Between a spinning spray disc and its motor, something must throw stray liquid outward before it reaches the shaft seal, and must also hold the disc central at 18,000 rpm. Heights count from the shoulder where the motor shaft steps from 8 to 5.96 mm: the disc's underside is at 5 mm and has a recess 12 mm wide and 2 mm deep, and a nut above clamps the stack. Around the shaft stands a fixed weir, 14 mm across, with its top at −1 mm, inside a drained well of 34 mm bore whose rim is at 3 mm and whose screw heads reach −2 mm; the liquid is pesticide, and 200 are made yearly.

At 18,000 rpm the part has to run true, so it is a plain turned shape with its 6 mm bore reamed before parting off. Stainless 303 resists the pesticide and machines cleanly.

The flange is 30 mm across and 1.5 mm thick. It turns 1 mm above the weir and 2 mm inside the well's wall, and overhangs the weir by 8 mm all round. Liquid that lands on it leaves the edge at 1,885 rad/s x 0.015 m = 28 m/s and hits the well, which drains. The screw heads are 2 mm below.

A hub of 11.96 mm diameter rises 7 mm. The first 5 mm set the disc's height above the shaft's shoulder; the last 2 mm fill the recess and centre the disc with 0.04 mm of play. The hub's end face carries the nut's clamping force, so no separate spacer is needed. A 0.3 mm chamfer leads it into the disc.

The model, in CadQuery:

```python
"""Slinger."""

import cadquery as cq

SEAM = 0.3
DISC_SEAT = 6
SLINGER_D, SLINGER_T, SLINGER_HUB, SLINGER_H = 30, 1.5, 12, 5
DISC_REGISTER = 2  # the slinger's hub centres the disc

hub = (
    cq.Workplane("XY")
    .circle((SLINGER_HUB - 0.04) / 2)
    .extrude(SLINGER_H + DISC_REGISTER)
    .faces(">Z")
    .edges()
    .chamfer(SEAM)
)

slinger = (
    cq.Workplane("XY")
    .circle(SLINGER_D / 2)
    .extrude(SLINGER_T)
    .union(hub)
    .faces(">Z")
    .workplane()
    .hole(DISC_SEAT)
)

result = slinger
```
